At each end of a carriage, 2.381 mm steel balls leave their track, turn through half a circle and go back through a drilled hole. The end cap forms the outer wall of that turn. You design the inner wall.

Origin: the centre of the turn, on the carriage's end face. The balls' centres follow a radius of 2.25 mm in a passage 2.6 mm across. The cap has a rectangular seat for your part, centred on the origin: 3.14 mm wide, 3.84 high and 1.66 deep. Once fitted, the cap is closed by the carriage's flat end face. The part must not rattle or turn in its seat.

Balls pass at up to about 95 mm/s, in grease, and push only lightly. Each module takes four, so 48,000 a year.

The inner wall of a round passage bent round a centre is a spool. The passage's 1.3 mm radius, taken from the 2.25 mm path, leaves a waist 1.9 mm thick. Only the half outside the carriage's face guides anything, so I cut the spool at that face.

That flat back also makes it easy to mould: the half spool has no undercut, and the mould parts along the back. At 48,000 a year moulding is the clear choice, and acetal slides well against steel balls.

A round spool could turn in its seat. Its ends are therefore square, 3.2 mm wide and 0.65 mm thick above and below the passage, with chamfered corners. Width and the 3.9 mm height are each 0.06 mm over the seat, so it presses in and stays quiet. It is 1.6 mm deep, which leaves 0.06 mm behind it, and the carriage's face then keeps it from coming out.

The part in CadQuery (millimetres):

```python
"""Turn guide. Half a spool: the inner wall of the balls' half turn. Its square ends are pressed into the cap."""

import math

import cadquery as cq

LEAD_IN = 0.3
TURN_R, BALLWAY_D = 2.25, 2.6  # half turn in the end caps, and the return hole
SPOOL_R = 1.6
SPOOL_H = 3.9

groove_z = math.sqrt((BALLWAY_D / 2) ** 2 - (TURN_R - SPOOL_R) ** 2)

guide = (
    cq.Workplane("YZ")
    .moveTo(0, -BALLWAY_D / 2)
    .lineTo(SPOOL_R, -BALLWAY_D / 2)
    .lineTo(SPOOL_R, -groove_z)
    .threePointArc((TURN_R - BALLWAY_D / 2, 0), (SPOOL_R, groove_z))
    .lineTo(SPOOL_R, BALLWAY_D / 2)
    .lineTo(0, BALLWAY_D / 2)
    .close()
    .revolve(180, (0, 0), (0, -1))
)

end = (
    cq.Workplane("XY", origin=(0, 0, BALLWAY_D / 2))
    .box(SPOOL_R, 2 * SPOOL_R, (SPOOL_H - BALLWAY_D) / 2, centered=(False, True, False))
    .edges("|Z and >X")
    .chamfer(LEAD_IN)
)

result = guide.union(end).union(end.mirror("XY"))
```
